A wall-climbing machine parks on a cradle by four steel cones, and each needs a socket; eight a year, used left and right. Take the centre of the socket's mouth as datum. The cone is 23 mm thick, 66 long, 8 across its tip, and has a 50 mm seat that rests on the mouth. It may arrive 18 mm off centre. The cradle's arm lies 25 mm to one side, with two M10 screws 90 mm down, one in line with the axis and one 32 mm along. A 12 mm latch bolt crosses 35 mm down, from an air cylinder whose face stands 55 mm along, on M4 screws at 26 mm square. An M12 x 1 switch looks at the cone from the arm's side, 47 mm down. Each socket carries up to 550 N, in concrete dust. The cradle tips from flat, with the mouths up, to upright, with the mouths sideways and the latch cylinders on top.

To catch an 8 mm tip from 18 mm aside, the mouth must be 8 + 2 × 18 = 44 mm wide. A 60 degree funnel leads from there to a 25 mm bore, which leaves the cone 1 mm all round. The bore ends 70 mm down, 4 mm beyond the tip, so in a clean bore the cone rests on its seat and not on the floor.

Bore, latch guide and screw faces must agree, so I mill all of them in one aluminium block, 80 x 50 x 110 mm. Its 50 mm width just carries the cone's seat. The latch bore is 12.1 mm and runs through 42 mm of metal, which guides the bolt well.

The M10 and switch threads go right through from side to side. The same block then fits a left or a right arm.

The switch hole alone would not clear the bore of grit. Its lower edge is 53 mm down, 17 mm above the floor, and 4 mm of packed grit is enough to hold the cone off its seat, so that the latch bolt may not go home. So a 12 mm drain hole, 65 mm down, leads from the face opposite the latch cylinder into the bore. That hole cuts 1 mm into the floor, which leaves no lip, and lies lowest when the cradle tips up, so the grit runs out.

The model, in CadQuery:

```python
"""Dock socket."""

import math
import cadquery as cq

ARM_V = 225
ARM_W = -410
ARM = (40, 60, 4)
ARM_OUT = ARM_V + ARM[0] / 2
DOCK_W = -320
CONE_D = 23
LATCH_DEPTH = 35
SOCKET_TOP = 55
SOCKET_H, SOCKET_BOLTS_U, SOCKET_BORE = 110, (0, 32), CONE_D + 2
FUNNEL_D = 44
FUNNEL_ANGLE = 60
CONE_L = 66
LATCH_D = 12
LATCH_HOLES = [(x, y) for x in (-13, 13) for y in (-13, 13)]
LATCH_BORE = LATCH_D + 0.1
SEAT_SWITCH = (12, 1, 40)
SEAT_SWITCH_DEPTH = 47
DRAIN_D = 12
BEAM_V = 270

r, floor = SOCKET_BORE / 2, -CONE_L - 4
throat = (r - FUNNEL_D / 2) / math.tan(math.radians(FUNNEL_ANGLE / 2))
width = 2 * (BEAM_V - ARM_OUT)

socket = (
    cq.Workplane("XY")
    .box(SOCKET_TOP + 25, width, SOCKET_H, centered=(False, True, False))
    .translate((-25, 0, -SOCKET_H))
)

bore = (
    cq.Workplane("XZ")
    .polyline([(0, 0), (FUNNEL_D / 2, 0), (r, throat), (r, floor), (0, floor)])
    .close()
    .revolve(360, (0, 0), (0, 1))
)
socket = socket.cut(bore)

latch = cq.Workplane("YZ", origin=(SOCKET_TOP, 0, -LATCH_DEPTH))
socket = socket.cut(latch.circle(LATCH_BORE / 2).extrude(-SOCKET_TOP))
socket = socket.cut(latch.pushPoints(LATCH_HOLES).circle(4 / 2).extrude(-14))

bolts = (
    cq.Workplane("XZ")
    .pushPoints([(u, ARM_W - DOCK_W) for u in SOCKET_BOLTS_U])
    .circle(10 / 2)
    .extrude(width, both=True)
)
socket = socket.cut(bolts)

# right through, so that the switch can go in from the arm's side on a left or a right arm
seat_switch = (
    cq.Workplane("XZ")
    .center(0, -SEAT_SWITCH_DEPTH)
    .circle(SEAT_SWITCH[0] / 2)
    .extrude(width, both=True)
)
socket = socket.cut(seat_switch)

# grit leaves here when the cradle tips up; 1 into the floor, so that no lip holds it
drain = (
    cq.Workplane("YZ", origin=(-25, 0, floor - 1 + DRAIN_D / 2))
    .circle(DRAIN_D / 2)
    .extrude(25)
)
socket = socket.cut(drain)

result = socket
```
